At each end of a toy's chain of three AA cells a metal contact passes the current to a wire. Design one contact for both ends. At one end it touches the cell's plus button, at most 5.5 mm wide. At the other a coil spring, 5.4 mm across, is soldered to it. Each of the three cells has such a coil at its minus end.

Measure from the cell bay's floor. The cell's axis is 7.6 mm up. The contact stands against the end wall in a slot 13.2 mm wide and 0.56 mm deep, behind two lips 2.4 mm high. Below it the floor, 1.8 mm thick, has an opening of 3.7 by 1.0 mm. Behind the floor a 26 AWG wire is soldered on. The contact must stay put when cells are pulled out.

It carries up to 1.7 A and must not rust if a cell sweats. Quantity: 100,000 a year.

Nothing here has to flex: the coil at each cell's minus end does the springing. So the contact is a rigid plate of 0.4 mm DC01 steel, stamped and then nickel plated against rust and for soldering.

The plate is 13.0 mm wide to suit the slot and 11.6 mm high. That puts its edge 4 mm above the cell's axis, beyond both the button and the coil. The free corners are rounded to 1 mm, which eases it into the slot and spares fingers.

A 3.4 mm wide tag, 7 mm long, passes through the floor. Once the contact stands in the bay, the tag is bent 90 degrees behind the floor, away from the cells, with a 0.2 mm inside radius. That one bend locks the plate without a screw. The tag's 1.2 mm hole takes the wire's end for soldering.

The part in OpenSCAD (millimetres):

```openscad
// End contact. y runs up from the bay's floor at y = 0, z from the end wall at z = 0 toward the cells.

$fn = 96;

WALL = 1.8;  // thickness of the bay's floor
CONTACT_T = 0.4;
CONTACT_W = 13.0;
CONTACT_H = 11.6;
TAG_W = 3.4;
TAG_L = 7.0;
CORNER_R = 1;
TAG_ROOT_R = 0.4;

TAG_HOLE = [0, 1.7 - TAG_L, 1.2];  // x, y and diameter in the flat
TAG_BEND_R = 0.2;  // inside radius
TAG_BEND_L = PI / 2 * (TAG_BEND_R + CONTACT_T / 2);

eps = 0.01;

// The flat of the contact, with its tag at -y.
module flat() {
    difference() {
        offset(r = -TAG_ROOT_R) offset(delta = TAG_ROOT_R)
            offset(r = CORNER_R) offset(delta = -CORNER_R)
                polygon([
                    [CONTACT_W / 2, 0], [CONTACT_W / 2, CONTACT_H],
                    [-CONTACT_W / 2, CONTACT_H], [-CONTACT_W / 2, 0],
                    [-TAG_W / 2, 0], [-TAG_W / 2, -TAG_L],
                    [TAG_W / 2, -TAG_L], [TAG_W / 2, 0]
                ]);
        translate([TAG_HOLE[0], TAG_HOLE[1]])
            circle(d = TAG_HOLE[2]);
    }
}

// All of the flat's plane that lies below y.
module beyond(y) {
    translate([-50, y - 100])
        square(100);
}

module plate() {
    linear_extrude(CONTACT_T)
        difference() {
            flat();
            beyond(-WALL);
        }
}

module tail() {
    linear_extrude(CONTACT_T)
        intersection() {
            flat();
            beyond(-WALL - TAG_BEND_L);
        }
}

// A quarter turn about the x axis, its ends run on by eps into the plate and the tail.
module bend() {
    outer = TAG_BEND_R + CONTACT_T;
    step = 360 / $fn;
    rotate([90, 0, 90])
        linear_extrude(TAG_W, center = true)
            polygon(concat(
                [[eps, outer]],
                [for (a = [0:step:90]) outer * [-sin(a), cos(a)]],
                [[-outer, -eps], [-TAG_BEND_R, -eps]],
                [for (a = [0:step:90]) TAG_BEND_R * [-cos(a), sin(a)]],
                [[eps, TAG_BEND_R]]
            ));
}

union() {
    plate();
    translate([0, -WALL, -TAG_BEND_R]) {
        bend();
        rotate([90, 0, 0])
            translate([0, WALL + TAG_BEND_L, TAG_BEND_R])
                tail();
    }
}
```
